All services of a rotary stage enter through this part on the base's side. Heights are from the mounting face, x and y from the axis.

- Base: flat side at x −67.5. M3 threads at y ±23.5, z 11.5; air hole 5.5 mm at y −4, z 7, sealed by a 9.5 x 1.5 mm O-ring; cable holes 7 mm at y ±15, z 8.
- Vacuum fitting at the air hole: M8 x 0.75, 6 mm of thread, then a 7 mm nose seating 8.5 mm deep. 1 bar.
- Grommets at the cable holes: 9 mm seat, 6 mm deep, then a 7 mm sleeve.
- Steel cap over the top: 65 mm long, 0.8 mm sheet, top z 17.5, outer faces x −78 and −67.6. Legs reach down to z 8.3; the inner one stops at z 14.7 within y ±27.5. The outer one has round notches, 10.6 mm about the fitting and 9.4 mm about the grommets. M3 screws at x −71.2, y ±28.5.
- The frame lies at z 0.
- 150 a year.

The fitting sets the depth: its nose seats 8.5 mm in, and 2 mm behind it closes the port, so the block is 10.5 mm deep. A 4 mm hole goes on to the base.

I mill it from 6061 and nickel-plate it. The O-ring lies in a face groove 1.15 mm deep, which squeezes the cord by 0.35 mm. Vacuum pulls the block onto the base with about 10 N, but the squeezed cord pushes it off with roughly 50 N. Two M3 screws suffice, as each clamps with over 1000 N. The underside lies at z 0.4. Level with the mounting face, it could hold the base off the frame: the 3.4 mm screw holes leave 0.2 mm of play, and the end of a tilted block drops by 0.2 x 32.5 / 23.5 = 0.28 mm. That leaves 0.12 mm for errors in the holes' places. A groove centred on the air hole would then keep only 0.1 mm of metal toward the frame, so its centre lies 0.4 mm above the hole's, at z 7.4. It still surrounds the hole, and leaves only 0.5 mm of metal below it and 0.5 mm up to the rear rebate; that is the price of an air hole at z 7.

The screws sit in counterbores 4 mm deep, high enough for the cap's leg to cover them. A rebate of 0.9 mm takes that leg flush, but a 10 mm land stays round the port, so the fitting meets full metal. A second rebate at the back takes the inner leg and stays clear of the O-ring.

Each cable hole steps from 9 to 7 mm, and the step stops the grommet.

The model, in CadQuery:

```python
"""Side block."""

import cadquery as cq

HALF = 67.5  # half the width across the straight flats
LEAD_IN = 0.5
PITCH = {2: 0.4, 2.5: 0.45, 3: 0.5, 4: 0.7, 6: 1}
CLEAR = {2: 2.4, 2.5: 2.9, 3: 3.4, 4: 4.5}
AIR_Y, AIR_Z = -4, 7
STUB_D = 8
STUB_PITCH = 0.75
STUB_LONG = 8.5
STUB_TAPPED = 7.2
BLOCK_AIR_D = 4
O_RING_ID = 9.5
O_RING_CORD = 1.5
GROOVE_W = 2
GROOVE_DEEP = 1.15
BLOCK_LONG, BLOCK_DEEP, BLOCK_TOP = 65, 10.5, 17.5
BLOCK_FOOT = 0.4  # the underside clears the frame, even when the block sits low or tilted in its screws' play
GROOVE_Z = AIR_Z + BLOCK_FOOT  # above the air hole's centre, to keep 0.5 of metal under the groove
CAP_T, CAP_LEG_Z, CAP_PLAY, CAP_SCREW_X, CAP_SCREW_Y = 0.8, 8.3, 0.1, -71.2, 28.5
CAP_LIP_Z, CAP_TAB_Y, CAP_TAPPED, LAND_D = 14.7, 27.5, 6.5, 10
BLOCK_SCREW_Y = 23.5
BLOCK_SCREW_Z = 11.5
BLOCK_SCREW_SUNK = 4
CABLE_Y = 15
CABLE_Z = 8
GROMMET_D = 9
GROMMET_LONG = 6
CABLE_HOLE = 7
BLOCK_FACE = -HALF - BLOCK_DEEP
CAP_HOLES = [(CAP_SCREW_X, s * CAP_SCREW_Y) for s in (-1, 1)]
BLOCK_HOLES = [(s * BLOCK_SCREW_Y, BLOCK_SCREW_Z) for s in (-1, 1)]  # y and z
CABLE_HOLES = [(s * CABLE_Y, CABLE_Z) for s in (1, -1)]  # y and z


def on_top(z):
    """A workplane on a face that looks up."""
    return cq.Workplane("XY", origin=(0, 0, z))


def on_side(x):
    """A workplane in y and z, with its normal along x."""
    return cq.Workplane("YZ", origin=(x, 0, 0))


def drill(face, points, d, deep):
    """Cutters for holes; deep runs along the face's workplane normal."""
    return face.pushPoints(points).circle(d / 2).extrude(deep)


def core_depth(d, deep):
    """How deep the core hole of a blind thread is drilled."""
    return deep + 1.6 * PITCH[d]


def outer_rebate(deep):
    """Where the cap's outer leg lies in the block; a land stays round the port."""
    leg = (
        on_side(BLOCK_FACE)
        .center(0, CAP_LEG_Z - 2 * CAP_PLAY + BLOCK_TOP / 2)
        .rect(2 * BLOCK_LONG, BLOCK_TOP)
        .extrude(deep)
    )
    return leg.cut(drill(on_side(BLOCK_FACE), [(AIR_Y, AIR_Z)], LAND_D, deep))


def inner_leg(deep, play=0):
    """The cap's inner leg: full height at its ends, short over the O-ring."""
    leg = (
        on_side(-HALF)
        .center(0, CAP_LEG_Z - play + BLOCK_TOP / 2)
        .rect(2 * BLOCK_LONG, BLOCK_TOP)
        .extrude(-deep)
    )
    gap = (
        on_side(-HALF)
        .center(0, CAP_LIP_Z - play - BLOCK_TOP / 2)
        .rect(2 * (CAP_TAB_Y - play), BLOCK_TOP)
        .extrude(-deep)
        .edges("|X")
        .fillet(1)
    )
    return leg.cut(gap)


top, rebate = BLOCK_TOP - CAP_T, CAP_T + CAP_PLAY
port = [(AIR_Y, AIR_Z)]

block = (
    on_top(BLOCK_FOOT)
    .center(-HALF - BLOCK_DEEP / 2, 0)
    .rect(BLOCK_DEEP, BLOCK_LONG)
    .extrude(top - BLOCK_FOOT)
    .cut(outer_rebate(rebate))
    .cut(inner_leg(rebate + CAP_PLAY, 3 * CAP_PLAY))
    .edges("|Y")
    .edges(">Z")
    .chamfer(LEAD_IN)
)

# Blind threads with their core holes
block = (
    block
    .cut(drill(on_top(top), CAP_HOLES, 3, -CAP_TAPPED))
    .cut(drill(on_top(top), CAP_HOLES, 3 - PITCH[3], -core_depth(3, CAP_TAPPED)))
)

block = (
    block
    .cut(drill(on_side(BLOCK_FACE), CABLE_HOLES, GROMMET_D, GROMMET_LONG))
    .cut(drill(on_side(BLOCK_FACE), CABLE_HOLES, CABLE_HOLE, BLOCK_DEEP))
    .cut(drill(on_side(BLOCK_FACE), port, STUB_D, STUB_TAPPED))
    .cut(drill(on_side(BLOCK_FACE), port, STUB_D - STUB_PITCH, STUB_LONG))
    .cut(drill(on_side(BLOCK_FACE), port, BLOCK_AIR_D, BLOCK_DEEP))
)

# Two screws behind the cap's leg, and the O-ring's groove
groove = (
    on_side(-HALF)
    .center(AIR_Y, GROOVE_Z)
    .circle((O_RING_ID + O_RING_CORD + GROOVE_W) / 2)
    .circle((O_RING_ID + O_RING_CORD - GROOVE_W) / 2)
    .extrude(-GROOVE_DEEP)
)
block = (
    block
    .cut(drill(on_side(BLOCK_FACE), BLOCK_HOLES, 6, BLOCK_SCREW_SUNK))
    .cut(drill(on_side(BLOCK_FACE), BLOCK_HOLES, CLEAR[3], BLOCK_DEEP))
    .cut(groove)
)

result = block
```
